Annual quantity 100,000: the shaft of a 100 W servo motor. Positions are x, rearward from the motor's mounting face.

- Coupling: 8 h6, tip at x = -25, gripped over 18 mm.
- Flange hole: 9.8 mm, x = -2.5 to -1.3.
- Front bearing 10 x 22 x 6: x = 0.1 to 6.1, fitted from the front.
- Rotor core: 12 mm bore, x = 8.4 to 47.6, pressed on from the front; it needs a stop at its rear.
- Rear bearing 8 x 22 x 7: x = 51 to 58. Its inner ring is clamped, and its outer ring and a plate with a 19.5 mm bore (from x = 49.5) stand still.
- Encoder hub: 8 mm bore, pushed on from the rear against the bearing. Its web starts at x = 62.8, and an M2.5 screw through it reaches x = 58.

The tip carries 88 N across and 59 N along. Torque peaks at 1.1 N m, speed at 6,000 rpm.

Two bearings, a coupling and an encoder must all run on one axis. The shaft is turned from C45 bar and then ground between centres, with one centre in each end.

From the tip the diameters rise from 8 through 9 and 10 to 12 mm, so that bearing and core slide on from the front. A 13.8 mm collar stops the core. Behind it, a 10.5 mm neck touches only the rear bearing's inner ring.

The bearing journals are 0.004 mm over size for a light press fit. The core seat is 0.03 mm over size, and relieved in the middle so that the core grips at its ends. The hub's seat is 0.02 mm under, to slide. The shaft ends at x = 62.5, 0.3 mm short of the hub's web, so the screw clamps the bearing.

Undercuts let the grinding wheel run out. The one at the coupling leaves 7.7 mm, where 88 N bends with 88 x 21.5 / 44.8 = 42 MPa.

The model, in CadQuery:

```python
"""Shaft."""

import math
import cadquery as cq

PILOT_H = 2.5
FRONT_WALL = 1.2  # ahead of the wave washer
LEAD_IN = 0.3
SHAFT_D, SHAFT_OUT, SHAFT_USABLE, SHAFT_CHAMFER = 8, 25, 21.5, 0.5
SHOULDER_D = 9
CENTRE_D, CENTRE_DRILL_D, CENTRE_DEPTH = 3.4, 1.6, 4
UNDERCUT_W, UNDERCUT_DEPTH = 0.9, 0.15
FRONT_BEARING, REAR_BEARING = (10, 22, 6), (8, 22, 7)  # 6900 and 608: bore, outside, width; each lasts over 20,000 h at the rated loads and speed
BEARING_GRIP = 0.004  # the middle of k5; bearings of clearance C3 stay free on it when the rotor is warm
WAVE_WASHER = (21.6, 17.8, 0.3, 1.2)  # outside, bore, sheet, working height; it stands 2.06 high when free
FRONT_SHIM = (21.9, 18, 0.2)  # under the wave washer
FRONT_SEAT_FLOOR = FRONT_WALL - PILOT_H
WAVE_WASHER_AT = FRONT_SEAT_FLOOR + FRONT_SHIM[2]
FRONT_BEARING_AT = WAVE_WASHER_AT + WAVE_WASHER[3]
REAR_BEARING_AT = 51
REAR_BEARING_END = REAR_BEARING_AT + REAR_BEARING[2]
CORE_BORE_D = 12
CORE_GRIP = 0.03
CORE_LAND = 9
CORE_RIM_T = 0.8
MAGNET = (22.2, 17.65, 17.5)
MAGNET_RINGS = 2
MAGNET_AT = 8.4
MAGNET_END = MAGNET_AT + MAGNET_RINGS * MAGNET[2]
BALANCE_COLLAR_T = 3.4
CORE_END = MAGNET_END + CORE_RIM_T + BALANCE_COLLAR_T
SHAFT_COLLAR_D, SHAFT_COLLAR_T, REAR_NECK_D = 13.8, 2.4, 10.5
SHAFT_END, HUB_THREAD_D, HUB_THREAD_DEPTH, HUB_DRILL_DEPTH = 62.5, 2.5, 5.5, 7
HUB_PLAY = 0.02


def slope(degrees):
    return math.tan(math.radians(degrees))


def turned(profile):
    """A body of revolution from a profile of (place along the axis, diameter)."""
    return cq.Workplane("XY").polyline([(at, d / 2) for at, d in profile]).close().revolve(360, (0, 0, 0), (1, 0, 0))


def step(at, d, size=LEAD_IN, way=1):
    """The chamfered start of a diameter."""
    return [(at, d - 2 * size), (at + way * size, d)]


SHOULDER_AT = SHAFT_USABLE - SHAFT_OUT
FRONT_BEARING_END = FRONT_BEARING_AT + FRONT_BEARING[2]
FRONT_JOURNAL_D, REAR_JOURNAL_D, CORE_SEAT_D = FRONT_BEARING[0] + BEARING_GRIP, REAR_BEARING[0] + BEARING_GRIP, CORE_BORE_D + CORE_GRIP
SHAFT_COLLAR_END = CORE_END + SHAFT_COLLAR_T
FRONT_JOURNAL_AT = FRONT_BEARING_AT - 0.7
SHAFT_FRONT_PROFILE = [*step(-SHAFT_OUT, SHAFT_D, SHAFT_CHAMFER), (SHOULDER_AT, SHAFT_D), *step(SHOULDER_AT, SHOULDER_D, 0.15), (FRONT_JOURNAL_AT, SHOULDER_D),
                       *step(FRONT_JOURNAL_AT, FRONT_JOURNAL_D), (FRONT_BEARING_END, FRONT_JOURNAL_D), *step(FRONT_BEARING_END, CORE_SEAT_D), (CORE_END, CORE_SEAT_D),
                       (CORE_END, SHAFT_COLLAR_D)]
HUB_JOURNAL_D = REAR_BEARING[0] - HUB_PLAY
SHAFT_REAR_PROFILE = [*step(SHAFT_END, HUB_JOURNAL_D, way=-1), (REAR_BEARING_END, HUB_JOURNAL_D), (REAR_BEARING_END, REAR_JOURNAL_D),
                      (REAR_BEARING_AT, REAR_JOURNAL_D), (REAR_BEARING_AT, REAR_NECK_D), (SHAFT_COLLAR_END, REAR_NECK_D),
                      *step(SHAFT_COLLAR_END, SHAFT_COLLAR_D, way=-1)]
SHAFT_UNDERCUTS = [(SHOULDER_AT - UNDERCUT_W, SHOULDER_AT, SHAFT_D), (FRONT_BEARING_END - UNDERCUT_W, FRONT_BEARING_END, FRONT_BEARING[0]),
                   (MAGNET_AT + CORE_LAND, CORE_END - CORE_LAND, CORE_BORE_D), (CORE_END - UNDERCUT_W, CORE_END, CORE_BORE_D),
                   (REAR_BEARING_AT, REAR_BEARING_AT + UNDERCUT_W, REAR_BEARING[0])]
HUB_TAP_DRILL_D = 2.05

centre = -SHAFT_OUT + (CENTRE_D - CENTRE_DRILL_D) / 2 / slope(30)
shaft = turned([(CENTRE_DEPTH - SHAFT_OUT + CENTRE_DRILL_D / 2 / slope(59), 0), (CENTRE_DEPTH - SHAFT_OUT, CENTRE_DRILL_D), (centre, CENTRE_DRILL_D), (-SHAFT_OUT, CENTRE_D),
                *SHAFT_FRONT_PROFILE, *SHAFT_REAR_PROFILE[::-1], (SHAFT_END, CENTRE_D), (SHAFT_END - (CENTRE_D - HUB_THREAD_D) / 2 / slope(30), HUB_THREAD_D),
                (SHAFT_END - HUB_THREAD_DEPTH, HUB_THREAD_D), (SHAFT_END - HUB_THREAD_DEPTH, HUB_TAP_DRILL_D), (SHAFT_END - HUB_DRILL_DEPTH, HUB_TAP_DRILL_D),
                (SHAFT_END - HUB_DRILL_DEPTH - HUB_TAP_DRILL_D / 2 / slope(59), 0)])
for start, end, d in SHAFT_UNDERCUTS:
    shaft = shaft.cut(turned([(start, d - 2 * UNDERCUT_DEPTH), (end, d - 2 * UNDERCUT_DEPTH), (end, d + 0.2), (start, d + 0.2)]))

result = shaft
```
